A lifting screw hangs in this bracket, with its motor on top. Datum: the screw's axis at the lower face of its bearing pair.

- Bearings: 17 mm outside, 12 mm high, put in from below. A 3 mm plate clamps them, with two M3 screws at +8.5/+8.5 and -8.5/-8.5 mm.
- Motor face 54 mm up: 22 mm pilot, M3 threads 4.5 mm deep on a 31 mm square.
- A 16 mm slit coupling turns from 19 to 43 mm up; its side screws must stay reachable.
- The 10 mm wall that carries everything stands 14 mm behind the axis. From 42 mm up it is recessed by 7.5 mm over a 44 mm width.
- On one side a slide passes 12.5 mm from the axis, up to 47 mm high. A rail stands 20 mm away. On the other side a second motor, which rides with the slide, passes 13.5 mm from the axis, up to 37 mm high.

The screw pulls with up to 165 N. We build 200 a year.

Motor and bearing should share one piece, so that their alignment doesn't depend on assembly. It is milled from an aluminium block: the coupling's gap from the front, then the motor's seat from above, and the web's outline and the bearing's seat from below. This way the web's inner corners come out square, as drawn. The slit coupling takes up the small error between these set-ups.

The bearing seat is 11.9 mm deep. The 12 mm pair stands 0.1 mm proud, so the clamping plate presses on the bearing and not on the bracket. Above it, a 2 mm shoulder locates the pair; the load pulls the screw down, into the clamping plate.

The web is 24 mm wide and passes the slide with 0.5 mm to spare, and the second motor with 1.5 mm. Above the bearing only a 5 mm back wall remains, which leaves the coupling open to a key. The motor's plate is 39 mm square and 6 mm thick.

Four M4 screws come through the wall. The load gives 165 N x 14 mm = 2.3 N m, and the upper pair, 36 mm above the lower edge, takes 64 N.

CAD program (CadQuery, mm):

```python
"""Z bracket.

The brief's datum lies at x = 24, y = -8, z = 97; z is up, and the wall reaches from x = 0 to 10.
"""

import math
import cadquery as cq

PITCH = {3: 0.5, 4: 0.7, 5: 0.8, 6: 1, 8: 1.25}
TAP_DRILL = {3: 2.5, 4: 3.3, 5: 4.2, 6: 5, 8: 6.8}
CLEARANCE = {3: 3.4, 4: 4.5, 5: 5.5, 6: 6.6, 8: 9}

MOTOR_PITCH = 31
MOTOR_PILOT = 22
HEAD_PLATE_T = 10
Z_AXIS = (24, -8)
Z_MOTOR_Z = 151
Z_BEARING_Z = 97
Z_BEARING = (6, 17, 12)
RETAINER_T = 3
RETAINER_SCREW_M, RETAINER_SCREW_L = 3, 8
Z_BRACKET_SCREW_M = 4
Z_MOTOR_SCREW_M = 3

x, y = Z_AXIS
top, low, seat = Z_MOTOR_Z - 6, Z_BEARING_Z + 0.1, Z_BEARING_Z + Z_BEARING[2]  # the bearing stands 0.1 proud for its retainer
lug = seat + 2

web = (
    cq.Workplane("XZ", origin=(0, y + 12, 0))
    .polyline([
        (HEAD_PLATE_T, low),
        (x + 12, low),
        (x + 12, lug),
        (HEAD_PLATE_T + 5, lug),
        (HEAD_PLATE_T + 5, top),
        (HEAD_PLATE_T, top),
    ])
    .close()
    .extrude(24)
)
plate = cq.Workplane("XY", origin=(x, y, top)).rect(39, 39).extrude(Z_MOTOR_Z - top)
bracket = web.union(plate)

# Motor pilot and the stepped bore below it
motor_face = cq.Workplane("XY", origin=(x, y, Z_MOTOR_Z))
bracket = bracket.copyWorkplane(motor_face).hole(MOTOR_PILOT + 0.1, 2.5)
bracket = bracket.copyWorkplane(motor_face).hole(17.5, Z_MOTOR_Z - lug)
bracket = bracket.copyWorkplane(motor_face).hole(14, Z_MOTOR_Z - low)

# Bearing seat, with its mouth chamfered
bracket = (
    bracket.copyWorkplane(cq.Workplane("XY", origin=(x, y, low)))
    .circle((Z_BEARING[1] + 0.01) / 2)
    .cutBlind(seat - low)
    .faces("<Z")
    .edges("%CIRCLE")
    .chamfer(0.3)
)

# Tapped holes for the retainer; a blind one is drilled three pitches deeper than its thread
retainer_face = cq.Workplane("XY", origin=(x, y, Z_BEARING_Z))
retainer_places = [(-8.5, -8.5), (8.5, 8.5)]
thread = RETAINER_SCREW_L + math.ceil(1.5 * PITCH[RETAINER_SCREW_M]) - RETAINER_T
bracket = (
    bracket.copyWorkplane(retainer_face)
    .pushPoints(retainer_places)
    .circle(RETAINER_SCREW_M / 2)
    .cutBlind(thread)
)
bracket = (
    bracket.copyWorkplane(retainer_face)
    .pushPoints(retainer_places)
    .circle(TAP_DRILL[RETAINER_SCREW_M] / 2)
    .cutBlind(thread + 3 * PITCH[RETAINER_SCREW_M])
)

# Clearance holes for the motor screws
bracket = (
    bracket.copyWorkplane(motor_face)
    .rarray(MOTOR_PITCH, MOTOR_PITCH, 2, 2)
    .hole(CLEARANCE[Z_MOTOR_SCREW_M], 6)
)

# Tapped holes for the screws through the wall
bracket = (
    bracket.copyWorkplane(cq.Workplane("YZ", origin=(HEAD_PLATE_T, y, 0)))
    .pushPoints([(s * 6.5, z) for s in (-1, 1) for z in (116, 133)])
    .circle(Z_BRACKET_SCREW_M / 2)
    .cutBlind(5)
)

result = bracket
```
